An aluminium piston, 24.6 mm across, runs in a hard-coated 25 mm bore and must never touch it.
- The piston has a groove with a 22.4 mm floor, 4.2 mm wide. In the middle of that floor lies a deeper slot, 3.2 mm wide, holding two loose half-ring magnets of 22.2 mm outside diameter.
- The part must guide the piston and keep the magnets in.
- It has to pass over the 24.6 mm land to reach the groove, by hand and without tools.
- Stroke 12.7 mm at up to 0.3 m/s, greased, 5 to 60 °C.
- No PTFE or copper-based metals.
- Air must not be trapped behind it; a separate seal does the sealing.
- 3,000 are needed a year.

Sliding on a hard coat without PTFE suits acetal, and a plain band is a simple moulding. The ring is 22.4 mm inside, 24.8 mm outside and 4 mm wide, so it bridges the magnets' slot and has 0.2 mm of side play.

At its thick edge it is 1.2 mm thick in a radial room of 1.3 mm. The piston can therefore shift 0.1 mm before the ring carries it, and the metal still stands 0.1 mm clear.

A split lets it spring over the land. Opening it that far strains the acetal by 1.2 x (1/23.6 - 1/25.8) = 0.4 per cent if it bends evenly. The 1.5 mm gap also takes the growth in length, about 0.33 mm from 20 to 60 °C, and lets air through.

Half a degree of draft on the inside, the outside and the gap frees the ring from a tool without slides.

The part in OpenSCAD (millimetres):

```openscad
// Wear ring. A split guide band that also keeps the magnet halves in their groove.

$fn = 96;

DRAFT = 0.5;  // degrees, on the inside, the outside and the gap
WEAR_W = 4;
WEAR_ID = 22.4;
WEAR_OD = 24.8;
WEAR_GAP = 1.5;

eps = 0.01;
lean = 2 * WEAR_W * tan(DRAFT);

// Width of the gap at height z
function gap_width(z) = WEAR_GAP - lean * z / WEAR_W;

// A solid turned about the axis Z from (diameter, z) corners.
module turned(outline) {
    rotate_extrude()
        polygon([for (p = outline) [p[0] / 2, p[1]]]);
}

module gap() {
    top = eps;
    bottom = -WEAR_W - eps;
    translate([-WEAR_OD, 0, 0])
        rotate([90, 0, 90])
            linear_extrude(height = WEAR_OD)
                polygon([
                    [-gap_width(top) / 2, top],
                    [-gap_width(bottom) / 2, bottom],
                    [gap_width(bottom) / 2, bottom],
                    [gap_width(top) / 2, top]
                ]);
}

difference() {
    turned([
        [WEAR_ID, 0],
        [WEAR_ID + lean, -WEAR_W],
        [WEAR_OD - lean, -WEAR_W],
        [WEAR_OD, 0]
    ]);
    gap();
}
```
